The mast of a small drilling rig tilts on a bracket between two turret cheeks. Two of these plates form the bracket's flanks. They join the tilt pivot, the tilt cylinder's pin and the face that carries the mast.

Measured from the pivot, x forward and z up, mast upright:

- Pivot: 40 mm pin in a flanged bush, 48 outside, 25 long under its flange.
- Cylinder pin: 40 mm, at (185, 163).
- Mast face plate: back at x = 235, from z = -15 to 242.
- Turret base: top at z = -57.
- Two round housings of 90 mm, centred at (-320, 123), stand in the plates' planes.
- Motion: 5° forward to 90° back.
- Load: the cylinder gives up to 136 kN; the mast weighs 14 kN and, turned sideways, twists the bracket with up to 14 kNm. In all that is up to 85 kN at each pivot.

Fifty are needed a year, for outdoor work.

Each plate has to carry 85 kN from a bush into a welded face, and fold back past the round housings. I cut it from 25 mm S355, which matches the bush's length, and bore both pin holes afterwards so that they line up across the bracket. Three 6.6 mm holes take the screws that hold it down for boring.

Round the pivot the plate is a 100 mm disc. The bush bears 85,000 / (40 x 25) = 85 MPa, and the steel beside it sees 85,000 / (52 x 25) = 65 MPa. The disc's 50 mm radius clears the turret base by 7.

From there the outline widens to the full 257 mm of the face plate, for a long weld. The upper rear corner is cut off at 45°. Folded right back, it passes the round housings with about 40 mm to spare, and 55 mm of steel remains between the cut and the cylinder pin.

The model, in build123d:

```python
"""Bracket side, mast upright. x runs from the turret's slew axis and z from the ground, so the pivot is at (130, 887)."""

import math
from functools import cache
from build123d import *

CLEAR = {3: 3.4, 4: 4.5, 6: 6.6, 8: 9, 10: 11, 12: 13.5, 16: 17.5, 20: 22}
PIN = 40
BUSH_OD = 48
PIVOT = (130, 887)
ROD_PIN = (315, 1050)
BRACKET_T = 25
FACE_X = 365
BRACKET_HOLDS = [(186, 866), (186, 905), (160, 940)]
CUT = Mode.SUBTRACT


def outline(*corners, mode=Mode.ADD):
    """A closed outline. A corner's third number is its radius or, if negative, its chamfer."""
    points, runs = [Vector(c[0], c[1]) for c in corners], []
    for k, corner in enumerate(corners):
        here, size = points[k], corner[2] if len(corner) > 2 else 0
        back, on = (points[k - 1] - here).normalized(), (points[(k + 1) % len(points)] - here).normalized()
        half = math.radians(back.get_angle(on)) / 2
        leg = size / math.tan(half) if size > 0 else -size
        crown = [here + (back + on).normalized() * (size / math.sin(half) - size)] if size > 0 else []
        runs.append([here + back * leg, *crown, here + on * leg])
    edges = []
    for run, after in zip(runs, runs[1:] + runs[:1]):
        edges += [Edge.make_three_point_arc(*part) if len(part) == 3 else Edge.make_line(*part)
                  for part in (run, [run[-1], after[0]]) if (part[0] - part[-1]).length > 1e-6]
    add(Face(Wire(edges)), mode=mode)


def discs(d, *points, mode=Mode.ADD):
    with Locations(*points):
        Circle(d / 2, mode=mode)


def holes(d, *points):
    discs(d, *points, mode=CUT)


@cache
def make_bracket_side():
    with BuildPart() as plate:
        with BuildSketch(Plane.XZ):
            outline((PIVOT[0], PIVOT[1] - 48), (186, 846), (286, 872), (FACE_X, 872), (FACE_X, 1129), (287, 1129, 30), (176, 1018, 15), (170, 962, 15), (100, 922))
            discs(100, PIVOT)
            holes(BUSH_OD, PIVOT)
            holes(PIN, ROD_PIN)
            holes(CLEAR[6], *BRACKET_HOLDS)  # to screw it down for boring
        extrude(amount=BRACKET_T / 2, both=True)
    return plate.part


result = make_bracket_side()
```
